The landing loops of a spraying drone are bent from thin tube and hang under two frame rails. At each of the four fixings the tube must be held from above and from below without being crushed.

- The tube is 25 mm outside with a 1.5 mm wall, and runs straight along the rail here.
- Its axis lies 25 mm under the rail's flat underside.
- Two M6 bolts, 24 mm apart along the tube, pass upward through its axis into the rail. They are 65 mm long, and their heads and washers bear 25 mm below the axis.
- The loop leans outward by 7°, turned about the tube's own axis.
- Worst case: the whole 70 kg stands on one loop, 690 N over two fixings.
- Mud, fertiliser and hosing.
- 3,200 a year, the same part above and below.

Above and below the tube there is the same 25 mm from its axis to a flat face, so one block does both jobs, turned over. It is extruded in 6061-T6, sawn into 40 mm lengths and drilled 6.6 mm for the two bolts. At 3,200 a year the profile saves milling every groove.

The groove has the tube's own 25 mm diameter and is 8 mm deep, so it holds the tube round 138° from each side. That keeps the thin wall round when the bolts squeeze it. The two blocks stay 9 mm apart, so they press on the tube and never on each other.

A round groove also lets the loop lean by 7° without a second version. Between the tube and the flat face there is 12.5 mm of solid metal, which makes the 345 N at each fixing a small load. The block is 25 mm wide, like the tube.

The model, in CadQuery:

```python
"""Leg saddle."""

import cadquery as cq

CLEAR = {3: 3.4, 4: 4.5, 5: 5.5, 6: 6.6}
RAIL_H = 60
RAIL_TOP = RAIL_H / 2
LEG_D = 25
LEG_W = -55
SADDLE_L = 40
SADDLE_PITCH = 24
SADDLE_GROOVE = 8

# z = 0 is the tube's axis.
bottom = LEG_D / 2 - SADDLE_GROOVE
top = -RAIL_TOP - LEG_W

tube = cq.Workplane("XZ").circle(LEG_D / 2).extrude(SADDLE_L / 2, both=True)

saddle = (
    cq.Workplane("XY", origin=(0, 0, bottom))
    .box(LEG_D, SADDLE_L, top - bottom, centered=(True, True, False))
    .edges("|Y and >Z")
    .fillet(2)
    .cut(tube)
    .faces(">Z")
    .workplane(origin=(0, 0, top))
    .rarray(1, SADDLE_PITCH, 1, 2)
    .hole(CLEAR[6])
)

result = saddle
```
